A walking robot's right thigh is a closed case round two motors, one for the hip and one for the knee. Design its outer half, which also holds the motors in position to each other.

Datum: hip axis at the seam; x forward, y up, z outward, with the leg folded.
- Knee axis: (53, -27).
- Motors: 40 × 20 mm, outer faces at z = 18. The hip motor runs from x = -10 to 30; the knee motor stands upright, from y = -37 to 3. M2 threads: (26, ±7), (46, -1), (60, -1).
- Output discs, radius 9, reach z = 22, where forks turn on both axes. The forks' webs pass 28.5 mm from the axes, and the screws in them reach in to 26.5 mm.
- The shin's cover passes at z = 22.4.
- Inner half: tubes at (37, 8.6) and (60.5, 8.6), ending at z = 8.8 in sockets 0.8 mm deep, for 2.2 mm tapping screws.
- Leads enter at the hip end and leave at the knee end.
- Either motor can stall at 1.8 N m.
- 5,000 a year.

The case's two halves are the only link between the motors, so they must carry torque as well as cover them. I make this half an ABS moulding with its 2 mm wall lying on both motor faces. Two screws per face, 14 mm apart, share a stalled motor's couple with those of the inner half: 1.8 / (2 × 0.014) = 64 N each. That is 16 MPa of bearing pressure in the wall.

Ribs beside the cases back up the screws. One more rib fills the 13 mm between the hip motor's end and the knee motor's flank, with 0.1 to 0.2 mm of play at each end.

The outline is drawn in to a radius of 15 mm at the hip and 18 mm at the knee, inside the forks' webs. Its outside at z = 20 leaves 2 mm to their cheeks. Slots 16 and 20 mm wide in the round ends pass the leads. The outer side carries a raised ledge, 1.6 mm high, which stays 0.8 mm under the shin's cover.

The model, in CadQuery:

```python
"""Right thigh base."""

import math
import cadquery as cq

KNEE = (53, -27)  # from the hip pitch axis: forward, up
WALL, RIB = 2, 1.2
DRAFT, BOSS_DRAFT = 1, 0.6
SMALL = dict(clear=2.4, boss=4.4, pilot=1.7)  # M2 and 2.2 tapping screws
SERVO_TAIL = 30
SERVO_SIDE = 10
HORN_R = 9
FACE_FAR = [(26, 7), (26, -7)]
LIMB = 20
THIGH = [(0, 0, 15), (29, -21, -6), (*KNEE, 18), (87, -8, -20), (62, 10, 5)]
THIGH_SCREWS, THIGH_JOINT = [(60.5, 8.6), (37, 8.6)], 8
LEDGE, LEDGE_HIGH = [(19, 2.2, 1), (62.6, 2.2, 1.5), (62.6, -7, 1), (64.8, -7, 1), (64.8, 4.4, 3.5), (19, 4.4, 1)], 1.6  # on each thigh's outer side


def rounded(corners):
    """The circles (x, y, r) that round the corners (x, y, r) of an anticlockwise polygon; r is negative in a hollow corner."""
    circles = []
    for a, b, c in zip(corners[-1:] + corners[:-1], corners, corners[1:] + corners[:1]):
        u, v = (cq.Vector(q[0] - p[0], q[1] - p[1], 0).normalized() for p, q in ((a, b), (b, c)))
        r = math.copysign(b[2], u.cross(v).z)
        k = r / (1 + u.dot(v))
        circles.append((b[0] - (u.y + v.y) * k, b[1] + (u.x + v.x) * k, r))
    return circles


def outline(workplane, circles, inset=0):
    """The wire of a band that runs anticlockwise round the circles."""
    pairs = list(zip(circles, circles[1:] + circles[:1]))
    ways = [math.atan2(b[1] - a[1], b[0] - a[0]) - math.asin((b[2] - a[2]) / math.dist(a[:2], b[:2])) for a, b in pairs]

    def on(c, t):
        return c[0] + (c[2] - inset) * math.sin(t), c[1] - (c[2] - inset) * math.cos(t)

    wire = workplane.moveTo(*on(circles[0], ways[-1]))
    for (a, b), before, way in zip(pairs, ways[-1:] + ways[:-1], ways):
        turn = (way - before) % math.tau - math.tau * (a[2] < 0)
        wire = wire.threePointArc(on(a, before + turn / 2), on(a, way)).lineTo(*on(b, way))
    return wire.close()


def prism(circles, z0, z1, edge, inset=0, draft=DRAFT):
    """The outline, true at z0, drawn in by the draft toward z1, where its edge is rounded."""
    base = cq.Workplane("XY", origin=(0, 0, z0))
    return outline(base, circles, inset).extrude(z1 - z0, taper=draft).faces(">Z").edges().fillet(edge)


def pin(x, y, z0, z1, d, draft):
    """A round along Z, of diameter d at z0, that grows by the draft toward z1."""
    high = abs(z1 - z0)
    grow = high * math.tan(math.radians(draft))
    return cq.Workplane(obj=cq.Solid.makeCone(d / 2, d / 2 + grow, high, cq.Vector(x, y, z0), cq.Vector(0, 0, z1 - z0)))


def rib(frame, x0, x1, y0, y1, tip, root):
    """A rib of that plan at its tip, thicker by the draft toward its root."""
    grow = abs(root - tip) * math.tan(math.radians(BOSS_DRAFT))
    wide, long = abs(x1 - x0), abs(y1 - y0)
    return (
        cq.Workplane(frame)
        .workplane(offset=tip)
        .center((x0 + x1) / 2, (y0 + y1) / 2)
        .rect(wide, long)
        .workplane(offset=root - tip)
        .rect(wide + 2 * grow, long + 2 * grow)
        .loft(ruled=True)
    )


def servo_ribs(frame, reach, places=(3, 22)):
    """Ribs from the side walls that locate a servo's case."""
    return [rib(frame, x - RIB / 2, x + RIB / 2, s * (SERVO_SIDE + 0.2), s * reach, 11, LIMB) for x in places for s in (1, -1)]


def servo_holes(frame, holes):
    """The hole for a servo's horn, and those for its screws."""
    return (
        cq.Workplane(frame)
        .workplane(offset=15)
        .circle(HORN_R + 0.75)
        .pushPoints(holes)
        .circle(SMALL["clear"] / 2)
        .extrude(7)
    )


def lead_slot(wide, high=2.6):
    """Half of the slot in a limb's round end, toward -X, by which its lead comes in."""
    corners = [(-wide / 2 - 0.4, -4, 1), (wide / 2 + 0.4, -4, 1), (wide / 2, high, 2), (-wide / 2, high, 2)]
    return outline(cq.Workplane("YZ", origin=(-30, 0, 0)), rounded(corners)).extrude(23)


HIP_SERVO = cq.Plane(origin=(0, 0, 0), xDir=(1, 0, 0), normal=(0, 0, 1))
KNEE_SERVO = cq.Plane(origin=(*KNEE, 0), xDir=(0, 1, 0), normal=(0, 0, 1))

# The cavity, less the screw bosses and the ribs
cavity = prism(THIGH, -1, LIMB - WALL, edge=3 - WALL, inset=WALL)
for x, y in THIGH_SCREWS:
    cavity = cavity.cut(pin(x, y, THIGH_JOINT, LIMB, SMALL["boss"], BOSS_DRAFT))
ribs = [
    *servo_ribs(HIP_SERVO, 15),
    *servo_ribs(KNEE_SERVO, 19, (3,)),
    rib(HIP_SERVO, SERVO_TAIL + 0.2, KNEE[0] - SERVO_SIDE - 0.2, -5.6, -4.4, 11, LIMB),
]
for r in ribs:
    cavity = cavity.cut(r)

thigh = (
    prism(THIGH, 0, LIMB, edge=3)
    .cut(cavity)
    .cut(lead_slot(16).rotate((0, 0, 0), (0, 0, 1), -25))
    .cut(lead_slot(20).rotate((0, 0, 0), (0, 0, 1), 65).translate((*KNEE, 0)))
    .cut(servo_holes(HIP_SERVO, FACE_FAR))
    .cut(servo_holes(KNEE_SERVO, FACE_FAR))
)

# Cored pilot holes for the tapping screws, with their lead-ins
for x, y in THIGH_SCREWS:
    thigh = thigh.cut(pin(x, y, THIGH_JOINT + 10, THIGH_JOINT - 1, SMALL["pilot"] - 0.12, BOSS_DRAFT))
    thigh = thigh.cut(pin(x, y, THIGH_JOINT + 0.6, THIGH_JOINT - 0.1, SMALL["pilot"] - 0.2, 35))

ledge = prism(rounded(LEDGE), LIMB - 0.5, LIMB + LEDGE_HIGH, edge=0.6, draft=2)

result = thigh.union(ledge)
```
